Two battery cells slide into each snake-robot module from the front, and something has to keep them there whichever way up the robot lies. It must come off with two screws, without opening the joint.

From the joint axis, x forward and z up: the cells are 18.6 across, on y ±23, z = 0. Their fronts lie between x = 14.3 and 15.8, since cell lengths vary. Leads leave them at y ±24, z = −5.5. Foam pads, 10 × 6 × 4, are available.

Between the cells is a slot 20.5 wide, open to the front, under a ledge at z = −4 that runs from x = 10.35 to 17.6. Two M3 screws come down through the ledge at x = 14.65, y ±5, and end at z = −10.5. They also hold the servo, and need something to pull on. The servo's cable boot begins at z = −11.7, and a shell overhangs from z = 5.25. Make 80 a year.

One piece does two jobs: a bar stops the cells, and a tongue gives the servo's screws their nuts.

The bar's rear face is at x = 17.6, which leaves 1.8 to 3.3 mm before a cell. A 4 mm foam pad stays squeezed over that whole range. The bar is 40 mm wide, so it overlaps each cell by about 6 mm and ends short of the leads at y = 24. It is 10 mm high, 0.25 mm under the shell above.

The tongue is 20.2 mm wide for the 20.5 mm slot, and 6.4 mm deep, which keeps it 1.3 mm off the cable boot. The nuts slide into slots from its rear end, so they can't turn and no thread is cut in plastic.

It is printed in resin, standing on the bar, so that the nut slots are open and drain.

The model, in CadQuery:

```python
"""Cell keeper. The origin is on the joint's axis, x forward and z up. With its two screws out it draws forward, and each cell slides out while the joint is bent away from it."""

import math
import cadquery as cq

PLAY = 0.25  # round a part that lies in a printed pocket
SNUG = 0.15  # on a printed pilot or pocket that locates, each side
LEAD_IN = 0.4
M3_CLEAR = 3.4
NUT_AF = 5.5
NUT_H = 2.4
NUT_PLAY = 0.3
SERVO_L, SERVO_W = 40.4, 20
SERVO_AXIS = 10.1  # from the near end of the case
EAR_PITCH = (49.5, 10)
SERVO_X = SERVO_AXIS - SERVO_L / 2
EAR_HOLES = [(SERVO_X + i * EAR_PITCH[0] / 2, j * EAR_PITCH[1] / 2) for i in (1, -1) for j in (1, -1)]
BAY_IN = SERVO_W / 2 + PLAY
LEDGE_FRONT = 17.6
LEDGE_LOW = 4
KEEPER_Y, KEEPER_T, KEEPER_H = 20, 3, 10
TONGUE_H, TONGUE_NUT = 6.4, 2.4
FRONT_EARS = EAR_HOLES[:2]
CASE_FRONT = SERVO_AXIS + PLAY
FRONT_EAR_NUTS = [(x, y, -LEDGE_LOW - TONGUE_NUT) for x, y in FRONT_EARS]


def nut_slot(reach, height=NUT_H):
    """The room of an M3 nut that slides in along x."""
    width = NUT_AF + 2 * SNUG
    return (
        cq.Workplane("XY")
        .polygon(6, width / math.cos(math.pi / 6))
        .extrude(-(height + NUT_PLAY))
        .moveTo(-reach / 2, 0)
        .rect(reach, width)
        .extrude(-(height + NUT_PLAY))
    )


slot = nut_slot(FRONT_EARS[0][0] - CASE_FRONT)
bar = (
    cq.Workplane("XY")
    .box(KEEPER_T, 2 * KEEPER_Y, KEEPER_H, centered=(False, True, True))
    .edges("|Z and >X")
    .fillet(KEEPER_T - 1)
    .translate((LEDGE_FRONT, 0, 0))
)
keeper = (
    cq.Workplane("XY")
    .box(LEDGE_FRONT + KEEPER_T - CASE_FRONT, 2 * (BAY_IN - SNUG), TONGUE_H, centered=(False, True, False))
    .faces("<X")
    .edges()
    .chamfer(LEAD_IN)
    .translate((CASE_FRONT, 0, -LEDGE_LOW - TONGUE_H))
    .union(bar)
)
for nut in FRONT_EAR_NUTS:
    keeper = keeper.cut(slot.translate(nut))
keeper = (
    keeper.copyWorkplane(cq.Workplane("XY", origin=(0, 0, -LEDGE_LOW)))
    .pushPoints(FRONT_EARS)
    .cskHole(M3_CLEAR, M3_CLEAR + 2 * LEAD_IN, 90, TONGUE_H)
)

result = keeper
```
